Where the coils of a three-phase stator turn round outside the iron, the first phase must be kept apart from the second. This part does that, once at each end of the stator.

Heights count from the end face of the iron. The coil end fills a ring from radius 17 to 29.7 mm, between an insulating cheek at 1.2 and its top at 14. The first phase takes the inner third of that ring's width. Its coils leave their slots at 15°, 45°, 195° and 225°, in bundles up to 7 mm wide and 6 mm high, and have to pass this part on their way inward.

There is up to 220 V between phases. The part goes on during winding, before the second phase, and is then soaked in varnish. The winding may reach 130 °C. 40,000 a year.

Where the two phases lie side by side, a thin band standing between them is enough, so I cut it flat from aramid paper on a steel-rule die and wrap it round the first phase with its ends lapped. Aramid bears the varnish oven and the hot winding. At 20 kV/mm, 0.25 of paper stands about 5 kV, far above the 311 V peak between phases, and it takes little room from the copper.

A third of the 12.7 ring width is 4.23, which puts the band at radius 21.2. It is 12.8 high and covers the coil end from cheek to top.

Four notches, 7.5 wide and 6.5 high, let the band ride over the bundles where they leave their slots. Between the notches of each pair a foot about 3.5 wide still reaches the cheek.

The band puts no paper over the bundles outside it, where the second phase crosses them. There only the enamel of the wires and the varnish part the two phases, and enamel gets scraped in winding, so the band as drawn fails to keep them apart there. Before the second phase is wound, a strip of the same paper, 4 wide and 33 long, must be laid over each pair of bundles, close against the band, with its ends tucked down to the cheek. Its width fills the second phase's third of the ring. Its length spans two bundles 7 wide, with centres at most 13 apart, and 6 down at either side: 13 + 7 + 12 = 32.

The part in OpenSCAD (millimetres):

```openscad
// Inner phase separator. A band of aramid paper round the coil ends of one phase, which are pressed inward before the next phase is wound.

$fn = 192;

SLOTS = 12;
PLASTIC = 1.2;
COIL_R0 = 17;
COIL_R1 = 29.7;
COIL_H = 14;
PHASES = 3;
PAPER_T = 0.25;
PASS_W = 7.5;
PASS_H = 6.5;
PHASE_W = (COIL_R1 - COIL_R0) / PHASES;
eps = 0.01;

// The angles of the slots that the first so many phases fill.
function phase_slots(phases) = [
    for (pole = [0, 180], k = [0 : floor(phases * SLOTS / (2 * PHASES)) - 1])
        pole + (k + 0.5) * 360 / SLOTS
];

layer = 1;

r = COIL_R0 + layer * PHASE_W;

module separator() {
    difference() {
        translate([0, 0, PLASTIC])
            linear_extrude(COIL_H - PLASTIC)
                difference() {  // its lapped ends are drawn as one
                    circle(r + PAPER_T / 2);
                    circle(r - PAPER_T / 2);
                }
        // it rides over the inner coils where they leave their slots
        for (angle = phase_slots(layer))
            rotate([0, 0, angle])
                translate([0, -PASS_W / 2, PLASTIC - eps])
                    cube([COIL_R1, PASS_W, PASS_H + eps]);
    }
}

separator();
```
